- One of two hold-downs that keep a sliding seedling tray on its carriage. Ten a year.
- Datum: the carriage deck's top face, on the axis of the middle seedling tube when the tray is latched; x is the sliding direction.
- The tray's flank starts at y = 30 on the deck and leans inward, 6 mm for every 10 mm of height, up to 10 mm. It must slide past by hand with mud on it.
- The deck has 3.4 mm holes at x = ±55, y = 38, open from below.
- Room on the deck: to y = 46, and to x = ±88, where screw heads begin.
- Load: 30 N upward from the tray, shared by the pair.
- Sunlight, dew, 0 to 30 °C.

With 15 N to hold, a printed strip will do, and ASA stands sunlight. It is printed lying on its seat. The leaning face then overhangs by only 31 degrees from upright, which needs no support.

The face runs parallel to the tray's flank with 0.5 mm of play sideways, so that some dirt doesn't stop the tray. The strip is 9 mm tall; its top 1.5 mm is upright, because a sharp edge would chip.

It is 150 mm long, which guides the tray well and ends 13 mm short of the screw heads. The back stands at y = 44, inside the deck's edge.

Two 2.3 mm holes run right through for 2.9 mm tapping screws from below. They cut their own thread in the plastic, so no inserts are needed.

The model, in CadQuery:

```python
"""Dovetail wedge."""

import cadquery as cq

TAPPING_PILOT = 2.3
SHEET = 2
RAIL_Y = 36
CARRIAGE_Z = 13
TRAY_W = 48
TRAY_H = 25
TRAY_WING = 30
TRAY_PLAY = 0.5
CARRIAGE_TOP = CARRIAGE_Z + SHEET
WEDGE_L, WEDGE_H, WEDGE_SCREWS = 150, 9, [(-55, 38), (55, 38)]

nose = TRAY_WING + TRAY_PLAY - (WEDGE_H - 1.5) * (TRAY_WING - TRAY_W / 2) / (TRAY_H - CARRIAGE_TOP)
wedge = (
    cq.Workplane("YZ")
    .polyline([
        (TRAY_WING + TRAY_PLAY, 0),
        (RAIL_Y + 8, 0),
        (RAIL_Y + 8, WEDGE_H),
        (nose, WEDGE_H),
        (nose, WEDGE_H - 1.5),
    ])
    .close()
    .extrude(WEDGE_L / 2, both=True)
    .copyWorkplane(cq.Workplane("XY", origin=(0, 0, WEDGE_H)))
    .pushPoints(WEDGE_SCREWS)
    .hole(TAPPING_PILOT, WEDGE_H)
)

result = wedge
```
